We need the top half of a rack climate probe's case. Heights are from its rim, x and y from the middle of the plan, y to the rear, in mm.

- Below: a lower shell, 62 x 35 with R4.5 corners. Its lip stands 1.3 inside that outline and 2 above the rim, with a 4.3 gap at the rear, x 24.
- Circuit board: top at -6.8, to be clamped by ST2.2 screws from below at (±24, 0), tips at 9.
- Jack: 15.2 wide at x -11, in front, up to 5.6.
- Terminal screws: x 2.5 to 17.5 at 5 pitch, y -8.7, block top at 7. A 3 mm screwdriver must reach them.
- Lamp: 3 mm, at (1.8, 1.6), tip at 14.3.
- Humidity chip: (18.4, 10), height 7.6, on a card 11 wide reaching 10.2. It needs room air, and none from the warm electronics to its left and front.

Indoor, up to 60 °C, flame class V-0; 20,000 a year.

The chip decides most of this shell. Six vents behind it and seven slots in the roof let air drift through, and a baffle reaching down to 0.4 mm above the board walls off the warm side. The vents break over the rear edge and have backs sloped at 3 degrees, so a two-plate injection mould forms them without a slide. The material is ABS V0, about 2 mm thick.

Over the terminals a well, 5.4 mm wide at its foot, ends 0.3 mm above the block, and a scoop 3 mm deep, open at the right end, leads the screwdriver in. A funnel under the 3.3 mm lamp hole catches the dome during closing.

The screw bosses end 0.1 mm short of the board. The shell therefore seats on the lip first, and the screws then pull the bosses down. Each boss is 2.5 mm clear for its first 10 mm and 1.8 mm beyond, so the thread bites only in the last 5.7 mm of the screw.

CAD program (CadQuery, mm):

```python
"""Upper shell."""

import cadquery as cq
from math import cos, radians, sin, tan

LENGTH, DEPTH, HALF_H, REVEAL = 62, 35, 14.1, 0.3
CORNER_R, EDGE_R, DRAFT = 4.5, 1, 2
RIM_Z = HALF_H + REVEAL
WALL, RIM, INNER_DRAFT, INNER_R, RIB, RIB_DRAFT = 2, 2.4, 0.5, 0.5, 1.4, 0.5
SKIRT = 1.15
REBATE = 2
KEY_X, KEY_W = 24, 4  # the upper wall stays full behind its gate, and keys into a gap in the lip
JACK_X, JACK_WINDOW_Z, JACK_WINDOW_W, JACK_WINDOW_H = -11, 7.3, 15.6, 13.2  # 0.2 or more clear of the jack all round
WINDOW_DRAFT = 1
SCOOP_R, SCOOP_DEPTH, SCOOP_X, SCOOP_BLEND = 7.5, 3, 0, 1.5
WELL_L, WELL_W, WELL_R, WELL_DEPTH, WELL_BLEND = 19.4, 5.6, 1, 6.8, 0.4
LED_AT, LED_HOLE, LED_DISH = (1.8, 1.6), 3.3, 4
LED_FUNNEL = 0.7
GRILLE_AT, GRILLE_PITCH, GRILLE_ROW, GRILLE_SLOT, GRILLE_BLEND = (19.1, 3.2), 2.6, 1.6, (2, 1), 0.15
VENTS, VENT_X, VENT_PITCH, VENT_W, VENT_Y, VENT_H, VENT_BLEND, SHUT_OFF = 6, 13, 3.6, 2.3, 14.2, 11.2, 0.25, 3
BAFFLE_X, BAFFLE_Y, BAFFLE_CUT, BAFFLE_GAP = 1.3, -0.3, 8, 0.4
SCREWS = [(-24, 0), (24, 0)]
SCREW_HOLE, PILOT, LEAD_DEPTH, BOSS_D = 2.5, 1.8, 10, 4.6
BOSS_DRAW = 0.1  # the lip seats first, and the screws draw the bosses this much further onto the board
BOARD_T = 1.6
BOARD_Z = 6
BOARD_TOP = BOARD_Z + BOARD_T
TERMINAL_AT = (10, -8.7)
VENT_BACKS = cq.Plane(
    origin=(VENT_X, VENT_Y, HALF_H),
    xDir=(1, 0, 0),
    normal=(0, -cos(radians(SHUT_OFF)), -sin(radians(SHUT_OFF))),
)


def level(z, at=(0, 0)):
    return cq.Workplane("XY", origin=(*at, z))


def rounded(length, width, radius):
    return cq.Sketch().rect(length, width).vertices().fillet(radius)


def outline(inset=0):
    """The case's plan at the joint, set in from the outside."""
    return rounded(LENGTH - 2 * inset, DEPTH - 2 * inset, CORNER_R - inset)


def notch(x, width, foot, mouth):
    """A window in the front wall, from its foot out through the joint."""
    flare = abs(mouth - foot) * tan(radians(WINDOW_DRAFT))
    return (
        cq.Workplane("XZ", origin=(x, -DEPTH / 2, 0))
        .polyline([(-width / 2, foot), (width / 2, foot), (width / 2 + flare, mouth), (-width / 2 - flare, mouth)])
        .close()
        .extrude(-2 * WALL)
    )


def key(width, foot, mouth):
    """A notch's shape in the rear wall: the upper shell's key, and the gap for it in the lip."""
    return notch(-KEY_X, width, foot, mouth).rotate((0, 0, 0), (0, 0, 1), 180)


def scoop(radius):
    """A round-ended rod along the terminals, out through the right end."""
    return (
        cq.Workplane("XZ")
        .moveTo(LENGTH, 0)
        .lineTo(LENGTH, radius)
        .lineTo(0, radius)
        .tangentArcPoint((-radius, 0), relative=False)
        .close()
        .revolve(360, (0, 0, 0), (1, 0, 0))
        .translate((SCOOP_X, TERMINAL_AT[1], HALF_H - SCOOP_DEPTH + SCOOP_R))
    )


def on_vent_rim(edge):
    """Whether an edge lies round a vent's mouth, on the outside of the shell."""
    at = edge.Center()
    x = at.x - VENT_X
    in_vent = abs(x) < VENTS * VENT_PITCH / 2 and abs(x % VENT_PITCH - VENT_PITCH / 2) < VENT_W / 2 + 0.2
    return in_vent and at.y > VENT_Y - 0.1 and (at.z > HALF_H - WALL or at.y > DEPTH / 2 - EDGE_R)


def upper_outside():
    """The upper shell before it is hollowed; its rim lies at z = 0."""
    x, y = TERMINAL_AT
    tub = level(0).placeSketch(outline()).extrude(HALF_H, taper=DRAFT).cut(scoop(SCOOP_R))
    tub = tub.edges(
        cq.selectors.BoxSelector(
            (SCOOP_X - SCOOP_R, y - SCOOP_R, HALF_H - 0.1), (SCOOP_X + 20, y + SCOOP_R, HALF_H + 0.1)
        )
    ).fillet(SCOOP_BLEND)
    sides = tub.faces().filter(lambda face: face.BoundingBox().zmin < EDGE_R).edges().vals()
    roof = tub.faces().filter(lambda face: face.BoundingBox().zmin >= EDGE_R).edges()
    tub = roof.filter(lambda edge: any(edge.isSame(side) for side in sides)).fillet(EDGE_R)
    # screwdriver well over the terminals
    well = level(HALF_H, TERMINAL_AT).placeSketch(rounded(WELL_L, WELL_W, WELL_R))
    tub = tub.cut(well.extrude(-WELL_DEPTH, taper=WINDOW_DRAFT))
    tub = tub.edges(
        cq.selectors.BoxSelector(
            (x - WELL_L / 2, y - WELL_W / 2, HALF_H - SCOOP_DEPTH - 0.1),
            (x + WELL_L / 2, y + WELL_W / 2, HALF_H - WALL),
        )
    ).fillet(WELL_BLEND)
    # lamp hole and grille
    tub = (
        tub.copyWorkplane(level(HALF_H))
        .pushPoints([LED_AT])
        .cskHole(LED_HOLE, LED_DISH, 90, depth=WALL - LED_FUNNEL)
    )
    grille = (
        level(HALF_H, GRILLE_AT)
        .rarray(GRILLE_PITCH, 1, 3, 1)
        .slot2D(*GRILLE_SLOT)
        .rarray(GRILLE_PITCH, 2 * GRILLE_ROW, 2, 2)
        .slot2D(*GRILLE_SLOT)
        .extrude(-WALL, taper=RIB_DRAFT)
    )
    x, y = GRILLE_AT
    tub = tub.cut(grille).edges(
        cq.selectors.BoxSelector(
            (x - 2 * GRILLE_PITCH, y - 2 * GRILLE_ROW, HALF_H - 0.01),
            (x + 2 * GRILLE_PITCH, y + 2 * GRILLE_ROW, HALF_H + 0.01),
        )
    ).fillet(GRILLE_BLEND)
    # vents over the rear edge; the mould's halves shut on their sloping backs
    vents = (
        cq.Sketch()
        .rarray(VENT_PITCH, 1, VENTS, 1)
        .trapezoid(VENT_W + 2 * VENT_H * tan(radians(RIB_DRAFT)), 2 * VENT_H, 90 - RIB_DRAFT, angle=180)
    )
    tub = tub.cut(cq.Workplane(VENT_BACKS).placeSketch(vents).extrude(-2 * WALL))
    return tub.edges().filter(on_vent_rim).fillet(VENT_BLEND)


ceiling, board = HALF_H - WALL, BOARD_TOP - RIM_Z
boss_end = board + BOSS_DRAW


def baffle_outline(z):
    """The baffle's section at a height; it thins towards the board."""
    path = [(BAFFLE_X, DEPTH / 2 - WALL), (BAFFLE_X, BAFFLE_Y + BAFFLE_CUT),
            (BAFFLE_X + BAFFLE_CUT, BAFFLE_Y), (LENGTH / 2 - WALL, BAFFLE_Y)]
    line = cq.Wire.makePolygon([cq.Vector(x, y, z) for x, y in path])
    return line.offset2D(RIB / 2 - (ceiling - z) * tan(radians(RIB_DRAFT)))[0]


# the baffle round the sensor's pocket, and the screws' bosses
baffle = cq.Solid.makeLoft([baffle_outline(board + BAFFLE_GAP), baffle_outline(ceiling)])
bosses = level(boss_end).pushPoints(SCREWS).circle(BOSS_D / 2).extrude(ceiling - boss_end, taper=-RIB_DRAFT)
ribs = cq.Workplane(obj=baffle).union(bosses)

room = level(0).placeSketch(outline(RIM)).extrude(ceiling, taper=INNER_DRAFT).cut(ribs)
room = room.edges(">Z").fillet(INNER_R).cut(scoop(SCOOP_R + WALL))
room = room.cut(  # the well's wall
    level(HALF_H - WELL_DEPTH, TERMINAL_AT)
    .placeSketch(rounded(WELL_L + 2 * RIB, WELL_W + 2 * RIB, WELL_R + RIB))
    .extrude(WELL_DEPTH, taper=-WINDOW_DRAFT)
)
# the bars reach in to the vents' backs, so no steel shuts on their flanks
bars = cq.Sketch().trapezoid((VENTS + 1) * VENT_PITCH - VENT_W, 2 * VENT_H, 90 - RIB_DRAFT, angle=180)
room = room.cut(cq.Workplane(VENT_BACKS).placeSketch(bars).extrude(-2 * WALL))
# a funnel leads the lamp into its hole
funnel = cq.Solid.makeCone(LED_HOLE / 2 + LED_FUNNEL, LED_HOLE / 2, LED_FUNNEL, cq.Vector(*LED_AT, ceiling))
room = room.union(cq.Workplane(obj=funnel))

# the rebate, and the way past the lower shell's wall
lip_room = (
    level(0)
    .placeSketch(outline(SKIRT))
    .extrude(REBATE, taper=RIB_DRAFT)
    .union(level(0).placeSketch(outline()).extrude(board))
    .cut(level(REBATE).placeSketch(outline(RIM + BAFFLE_GAP)).extrude(board - REBATE, taper=INNER_DRAFT))
    .cut(key(KEY_W, 0, REBATE))
)

shell = upper_outside().cut(room).union(ribs)
for diameter, start, end in ((SCREW_HOLE, boss_end, boss_end + LEAD_DEPTH), (PILOT, boss_end + LEAD_DEPTH, ceiling)):
    shell = shell.cut(level(start).pushPoints(SCREWS).circle(diameter / 2).extrude(end - start, taper=RIB_DRAFT))
shell = shell.cut(lip_room)
shell = shell.cut(notch(JACK_X, JACK_WINDOW_W, JACK_WINDOW_Z + JACK_WINDOW_H - RIM_Z, 0))

result = shell
```
